A pool ladder leans on the pool wall with the open ends of its two rails, and each end needs a pad that spares the soft liner. The rail is a polished steel tube, 43 mm outside with a 1.2 mm wall. Its last part is horizontal and meets the wall squarely; 22 mm behind the end face a bend begins.

A bather's weight pushes each foot against the wall with about 311 N. The wall may stand at most 7 mm in front of the tube's end face, or the gap behind the steps grows beyond what the standard allows.

The pad stays in chlorinated water all season and must not come off when wet or when the ladder is lifted out. Water in the tube has to run out at this end. Fit it by hand, without tools. We use 20,000 a year.

The pad is a cup of EPDM, which stands chlorinated water, compression moulded. Its floor is 6 mm thick, inside the 7 mm allowed, and keeps the tube's sharp end off the liner. The outside is 50 mm across with a 5 mm edge radius, which leaves a 40 mm flat. The tube pushes only with its rim, so the middle of the flat carries little. Spread at 45° through the floor, the load reaches the flat from 28.6 mm across outward: 311 N over 591 mm², without the drain and its groove, is about 0.5 MPa, still little for soft PVC, whose strength is above 10 MPa.

The bore is 41 mm, so the rubber stretches about 5% over the 43 mm tube and holds by its own grip. The cup is 20 mm long and covers 14 mm of the tube, well short of the bend. Twelve tapered ribs, up to 0.8 mm high, line the bore and press harder than a plain wall, to keep the grip when wet.

A 5 mm drain goes through the floor, 17 mm from the centre. Fitted at the bottom, it lies just inside the tube's wall, where the last water collects. It opens within the 40 mm flat, where the pool wall alone would shut it, and the tube would stay full when the pool is emptied with the ladder in place. So a groove in the face, 4 mm wide and 2 mm deep, leads from the drain down to the rounded edge, and the water runs out there. Above the groove, 4 mm of rubber still lies under the tube's end.

The model, in CadQuery:

```python
"""Bumper. A rubber cup that is stretched over the foot; it meets the wall at z = 0."""

import cadquery as cq

TUBE_D = 43
BUMPER_D, BUMPER_L, BUMPER_R, BUMPER_LIP = 50, 20, 5, 1
BUMPER_FLOOR, BUMPER_GRIP = 6, 2
FLUTE_R, FLUTE_L, FLUTE_COUNT = 0.8, 12, 12  # tapered ribs in its bore keep the grip when wet
DRAIN_D, DRAIN_DROP = 5, 17
GROOVE_W, GROOVE_H = 4, 2  # from the drain to the lower edge, so that the pool wall doesn't shut it

bumper = (
    cq.Workplane("XY")
    .circle(BUMPER_D / 2)
    .extrude(BUMPER_L)
    .faces("<Z")
    .edges()
    .fillet(BUMPER_R)
    .faces(">Z")
    .workplane(origin=(0, 0, BUMPER_L))
    .hole(TUBE_D - BUMPER_GRIP, BUMPER_L - BUMPER_FLOOR)
    .faces(">Z")
    .edges()
    .fillet(BUMPER_LIP)
)

flutes = (
    cq.Workplane("XY", origin=(0, 0, BUMPER_FLOOR))
    .polarArray((TUBE_D - BUMPER_GRIP) / 2, 15, 360, FLUTE_COUNT)
    .eachpoint(cq.Solid.makeCone(FLUTE_R, FLUTE_R / 2, FLUTE_L), useLocalCoordinates=True)
)

drain = cq.Workplane("XY").center(0, -DRAIN_DROP).circle(DRAIN_D / 2).extrude(BUMPER_FLOOR)

groove = (
    cq.Workplane("XY")
    .center(0, -(DRAIN_DROP + BUMPER_D / 2) / 2)
    .rect(GROOVE_W, BUMPER_D / 2 - DRAIN_DROP)
    .extrude(GROOVE_H)
)

result = bumper.union(flutes).cut(drain).cut(groove)
```
